- Bridge that takes one conductor across others on the front of a circuit board.
- Datum: the board's front face; board 1.6 mm thick.
- Ends: soldered into two 1.5 mm holes, 30 mm apart.
- Underneath: solder joints up to 1 mm high, at up to 350 V DC against the bridge. At least 3 mm of air must stay between them.
- Above: the housing's wall, 10.3 mm from the datum.
- Beyond one end: a round housing boss of 4.3 mm radius, its axis 4.1 mm outside the hole and 8.7 mm above the datum, square to the bridge.
- Current: no steady load; surges to 5 kA, about 300 A²s each.
- Air to +70 °C, no support between the ends.
- 60,000 a year.

Bare wire needs no insulation if it stands high enough. The span's centreline is 7.5 mm above the board, so its underside passes 5.9 mm over the joints and its top stays 2.2 mm from the wall above. The legs are loose in their holes, so the bends have to keep the span up: their radius is the full 7.5 mm, and they start at the board's face. With 4 mm bends the straight legs could sink 3.5 mm before the bends reach the board, which would leave only 2.4 mm of air, less than the 3 mm needed. The 7.5 mm bends can enter the holes by 2.2 mm at most, where their curve takes up the 0.3 mm of play within the board's thickness ((2.2² - 0.6²) / (2 x 7.5)). That still leaves 3.7 mm of air under the straight middle 15 mm, where the joints lie that the wire crosses, so nothing has to prop the span during soldering.

Copper wire of 1.2 mm diameter has 1.13 mm². A 5 kA surge warms it by about 1 K (300 A²s x 1.72e-8 Ω·m / (1.13e-6² m⁴ x 3.45e6 J/m³K)). The diameter is chosen for stiffness as much as for current, since the span has to hold its own shape.

Two bends of 7.5 mm radius form it, with both legs in one plane; the rounded corner passes the boss with 2.1 mm to spare. Each leg goes 2.6 mm below the front face, so 1.0 mm stands out behind the board for solder, or 3.2 mm where the wire has sunk fully. The wire is tinned after bending.

The part in OpenSCAD (millimetres):

```openscad
// Link: a wire bridge over solder joints. z = 0 is the board's front face and +z points into the board,
// so the span, which stands above the board, lies at z = -7.5.

$fn = 96;

LEAD_L = 2.6;
LINK_D = 1.2;
LINK_PITCH = 30;
LINK_LIFT = 7.5;
LINK_R = LINK_LIFT;  // the bends start at the board's face, so that no straight leg can sink into its hole

// Round wire of diameter d, bent to a U in the YZ plane
module wire(d, pitch, lift, radius) {
    y = pitch / 2;
    steps = $fn / 4;

    // Stations along the wire: y, z and the angle of the bend's outward normal
    path = concat(
        [[-y, LEAD_L, 180]],
        [for (i = [0 : steps])
            let (a = 180 + 90 * i / steps)
            [-y + radius + radius * cos(a), -lift + radius + radius * sin(a), a]],
        [for (i = [0 : steps])
            let (a = 270 + 90 * i / steps)
            [y - radius + radius * cos(a), -lift + radius + radius * sin(a), a]],
        [[y, LEAD_L, 360]]
    );
    n = $fn;
    last = len(path) - 1;

    points = [
        for (p = path, j = [0 : n - 1])
            let (t = 360 * j / n, r = d / 2)
            [r * sin(t),
             p[0] + r * cos(t) * cos(p[2]),
             p[1] + r * cos(t) * sin(p[2])]
    ];
    sides = [
        for (i = [0 : last - 1], j = [0 : n - 1])
            let (k = (j + 1) % n)
            [i * n + j, i * n + k, (i + 1) * n + k, (i + 1) * n + j]
    ];
    ends = [
        [for (j = [n - 1 : -1 : 0]) j],
        [for (j = [0 : n - 1]) last * n + j]
    ];

    polyhedron(points = points, faces = concat(sides, ends), convexity = 4);
}

wire(LINK_D, LINK_PITCH, LINK_LIFT, LINK_R);
```
